Four isolators carry an optical table's top, one inside each hollow leg, without compressed air or power. Heights are from the seat.

1. Seat: an 8 mm steel plate with a 106 mm hole, centred in a 190 mm square bore.
2. Above: an 8 mm steel plate with a coaxial 60 mm hole, closed on top. Unloaded, its underside is at 100 mm. Two M8 screws that move with it reach into the bore at 55 mm, to 83 mm from the axis.
3. Load: 1,510 N (154 kg) with the payload spread out, 2,990 N at worst. Even then the upper plate must stay off a metal stop 25 mm down.
4. At 154 kg, vertical floor vibration above 10 Hz must arrive reduced, and none may be magnified more than four times.
5. It alone centres the top, which can sway 10 mm and rise 4 mm above the unloaded height, and must then reseat.
6. Clean-room air, 15 to 30 °C; no dust.
7. Quantity: 1,200 a year.

To spring, damp and centre in one piece, I mould it in high-damping butyl rubber, 40 Shore A. With a loss factor of 0.3 the peak is √(1 + 1/0.3²) = 3.5.

The body is 100 mm high, 140 mm across the foot and 128 mm at the top. A hollow rising 88 mm above the foot leaves a wall of about 22.5 mm. I estimate 160 N/mm at rest and 1.4 times that in vibration, both still to be tested. That gives √(224,000/154)/2π = 6.1 Hz, and isolation from 1.41 × 6.1 = 8.6 Hz. Solid rubber would have 1.8 times the section and isolate only above 11 Hz.

At 2,990 N it sinks 2,990 / 160 = 19 mm, short of the stop. 

A 7 mm skirt and a 7 mm peg fit the 8 mm plates' holes. After a 4 mm lift, the peg's 3 mm lead-in is still in its hole and guides it back.

Inside and outside taper for release from the mould.

CAD program (FreeCAD, mm):

```python
"""Isolator. z = 0 is the face that stands on the seat."""

import FreeCAD as App
import Part
from FreeCAD import Vector

RUBBER_D, RUBBER_TOP_D, RUBBER_H = 140, 128, 100
HOLLOW_D, HOLLOW_TOP_D, HOLLOW_H, HOLLOW_R = 96, 84, 88, 8
PEG_D, PEG_H, PEG_LEAD, SKIRT_D = 60, 7, 3, 106  # peg and skirt are a push fit in upper plate and seat
EDGE = 1  # the skirt's radius narrows by this much toward its tip

tip = RUBBER_H + PEG_H
points = [(HOLLOW_D / 2, -PEG_H), (SKIRT_D / 2 - EDGE, -PEG_H), (SKIRT_D / 2, PEG_LEAD - PEG_H), (SKIRT_D / 2, 0), (RUBBER_D / 2, 0),
          (RUBBER_TOP_D / 2, RUBBER_H), (PEG_D / 2, RUBBER_H), (PEG_D / 2, tip - PEG_LEAD), (PEG_D / 2 - PEG_LEAD, tip), (0, tip),
          (0, HOLLOW_H), (HOLLOW_TOP_D / 2, HOLLOW_H)]
section = Part.Face(Part.makePolygon([Vector(r, 0, z) for r, z in points + points[:1]]))
part = section.revolve(Vector(0, 0, 0), Vector(0, 0, 1), 360)

hollow_edge = [e for e in part.Edges
               if isinstance(e.Curve, Part.Circle) and abs(e.Curve.Center.z - HOLLOW_H) < 1e-4]
part = part.makeFillet(HOLLOW_R, hollow_edge)

result = part
Part.show(result)
```
